A fixed cable tube ends inside a robot link that turns round it. This part steadies the tube's end and guides the cables out.

Distances are from the floor of a 47 mm pocket in the link, positive toward the cables' exit.

- Link: aluminium, a 35 mm bore from 0 to 8.5 mm, then open space.
- Tube: stainless, 29.8 mm outside and 28 mm inside, ends at 7.2 mm. It must not carry load or bind.
- On the pocket side a pressed-in seal, 47 mm outside, stops 1 mm short of the floor. A spinning shaft ends at −2 mm.
- Motion: ±180° at up to 170°/s, dry; some grease may arrive.
- Cables bend round the exit and turn with the link.
- Two per arm, 600 a year.

The surfaces slide at only 44 mm/s, but dry and for years, on bare stainless. Acetal runs well like that and doesn't wear the cables. At 600 a year it is turned from bar.

The outside is 35.08 mm, a press fit of 0.08 mm in the link. A press fit in plastic can creep loose, so a collar 46.6 mm across and 1 mm thick fills the gap under the seal, which then holds the bush in. The bore is 30.0 mm, 0.2 mm over the tube, because the press fit and warmth both close it a little. It ends in a 2 mm lip of 28 mm bore, level with the tube's inside and rounded at 1.8 mm. The lip covers the tube's cut end, and since it turns with the link the cables don't slide on it. The overall length is 10.5 mm.

The model, in CadQuery:

```python
"""Tube bush 40. The floor of the link's pocket lies at z = 38, and +z points toward the cables' exit."""

import cadquery as cq

length, web = 33, 12
tube, nose_seal = 30, 47
LEAD = 0.5
SEAL_W = 4
TUBE_WALL = 1
TUBE_SKIM = 0.2
LIP = 2
LIP_R = 1.8
COLLAR, BUSH_WALL, BUSH_TIGHT, BUSH_PLAY = 1, 2.5, 0.08, 0.2  # the bush's collar and wall; its press fit in the link and its play on the tube, both by diameter
bush_low = length + SEAL_W
bush_top = length + web + 2.5
tube_seat = tube - TUBE_SKIM


def bush_profile():
    """It turns with the link, so that the harness doesn't slide on its lip. The nose seal holds its collar in."""
    collar, r, hole, mouth = nose_seal / 2 - 0.2, tube / 2 + BUSH_WALL + BUSH_TIGHT / 2, (tube_seat + BUSH_PLAY) / 2, tube / 2 - TUBE_WALL
    return (
        cq.Workplane("XZ")
        .moveTo(collar, bush_low)
        .lineTo(collar, bush_low + COLLAR)
        .lineTo(r, bush_low + COLLAR)
        .lineTo(r, bush_top - LEAD)
        .lineTo(r - LEAD, bush_top)
        .lineTo(mouth + LIP_R, bush_top)
        .tangentArcPoint((mouth, bush_top - LIP_R), relative=False)
        .lineTo(mouth, bush_top - LIP)
        .lineTo(hole, bush_top - LIP)
        .lineTo(hole, bush_low + LEAD)
        .lineTo(hole + LEAD, bush_low)
        .close()
    )


result = bush_profile().revolve(360, (0, 0, 0), (0, 1, 0))
```
